Farm water brings straw and grit. A strainer in the filler neck of a drone's 50-litre spray tank keeps them from the pumps.

- Datum: the strainer's seat on the axis of the neck, z up.
- Neck: 136 mm outside, 129 mm bore. A foam ring, 128 mm inside and 135.6 mm outside, lies on its rim under the seat; a second one seals the cap above.
- Tank: its roof inside is 28 mm below the seat. While it fills, air leaves only by the neck.
- Holds back anything over 2 mm; a finer filter follows later.
- Passes 50 litres a minute without overflowing.
- Takes a 50 mm hose end pushed into it.
- Lifts out by hand for rinsing.
- Pesticide, fertiliser, sun.
- 20,000 a year.

A basket that hangs in the neck needs no fixing: its rim lies between the two foam rings and the cap holds it down. The rim is 135 mm across and 2 mm thick. Polypropylene stands the chemicals and moulds easily at the basket's wall of about 2 mm.

The basket is 80 mm deep and narrows from 128 to 87 mm. The taper frees it from the mould and from the neck, and leaves 84 mm inside at the bottom for the hose.

The floor's slots form as the mould opens and need no slides. There are 34, narrowing to 1.4 mm, with about 1,030 mm of length and so 14 cm² open. With the basket full, water leaves at some 0.6 × √(2 × 9.81 × 0.08) = 0.75 m/s, or about 64 litres a minute when clean. Clogged slots will slow that.

That sum needs the tank's air to get out, and water covers the floor's slots. With those alone, the air bubbles up against the water or lifts the basket off its seat, and the top 52 mm of the tank, above the basket's floor, traps it. Such a basket overflows before it passes 50 litres a minute. So the tapered wall has 36 radial slits, 1.6 mm wide at the inside and 1.4 mm at the outside, cut straight down between radii of 46 and 61 mm. They open the wall from 16 to 63 mm below the seat, and its slope lets them form without slides. Even through the floor alone, 50 litres a minute takes only 80 × (50 / 64)² = 49 mm of water; the slits reach 64 mm above the floor's underside, so air leaves over it. They also add 36 × 1.4 × 47 mm = 24 cm² for the water once the tank's level is above the floor. With that level at the roof, 63 − 28 = 35 mm of each slit is under water, which makes 14 + 18 = 32 cm² with the floor. 50 litres a minute then takes 80 × (50 / 64 × 14 / 32)² = 9 mm, and the slits reach 12 mm above the roof.

A plain basket gives a wet glove no hold: its inside is smooth, and its rim ends within the neck's edge. So this one has two upright webs to pinch, opposite each other on the wall and between slits. They thin from 2.6 mm at the foot to 1.4 mm at the top, half a degree a side, to leave the mould. Each rises from just above the floor, 43 mm from the axis, to 10 mm below the seat, where it stands 60.5 − 43.6 = 17 mm out from the wall. So the hose keeps its 84 mm, and the webs form without slides.

CAD program (CadQuery, mm):

```python
"""Strainer."""

import math
import cadquery as cq

SIDES = (1, -1)

TANK_WALL = 3.5
NECK_D = 136
STRAINER_T = 2


def turned(profile):
    """Revolves a profile of (radius, height)."""
    return cq.Workplane("XZ").polyline(profile).close().revolve(360, (0, 0, 0), (0, 1, 0))


r = NECK_D / 2

room = turned([(0, STRAINER_T), (r - 5.8, STRAINER_T), (r - 6, -4.5), (42, -78), (0, -78)])
# leaves two webs on the wall, to lift the basket by
webs = (
    cq.Workplane("XY", origin=(0, 0, -78))
    .pushPoints([(s * (43 + 70) / 2, 0) for s in SIDES])
    .rect(70 - 43, 2.6)
    .extrude(68, taper=0.5)
)
room = room.cut(webs)

strainer = turned([
    (0, STRAINER_T), (r - 0.5, STRAINER_T), (r - 0.6, 0), (r - TANK_WALL - 0.5, 0),
    (r - TANK_WALL - 0.6, -5), (43.6, -80), (0, -80),
]).cut(room)

slots = cq.Workplane(cq.Plane((0, 0, -78), (1, 0, 0), (0, 0, -1)))
for k in range(-8, 9):
    reach = math.sqrt(39 ** 2 - (4.4 * k) ** 2)
    slots = slots.pushPoints([(4.4 * k, s * (1.5 + reach) / 2) for s in SIDES]).rect(1.6, reach - 1.5)
strainer = strainer.cut(slots.extrude(2, taper=3))

# the tank's air leaves by these, above the water
slit = (
    cq.Workplane("YZ", origin=(46, 0, 0))
    .polyline([(-0.7, -72), (0.7, -72), (0.8, -63), (-0.8, -63)]).close()
    .workplane(offset=61 - 46)
    .polyline([(-0.7, -17), (0.7, -17), (0.8, -8), (-0.8, -8)]).close()
    .loft(ruled=True)
    .val()
)
slits = cq.Workplane("XY").polarArray(0, 5, 360, 36).eachpoint(lambda loc: slit.moved(loc))
strainer = strainer.cut(slits)

result = strainer
```
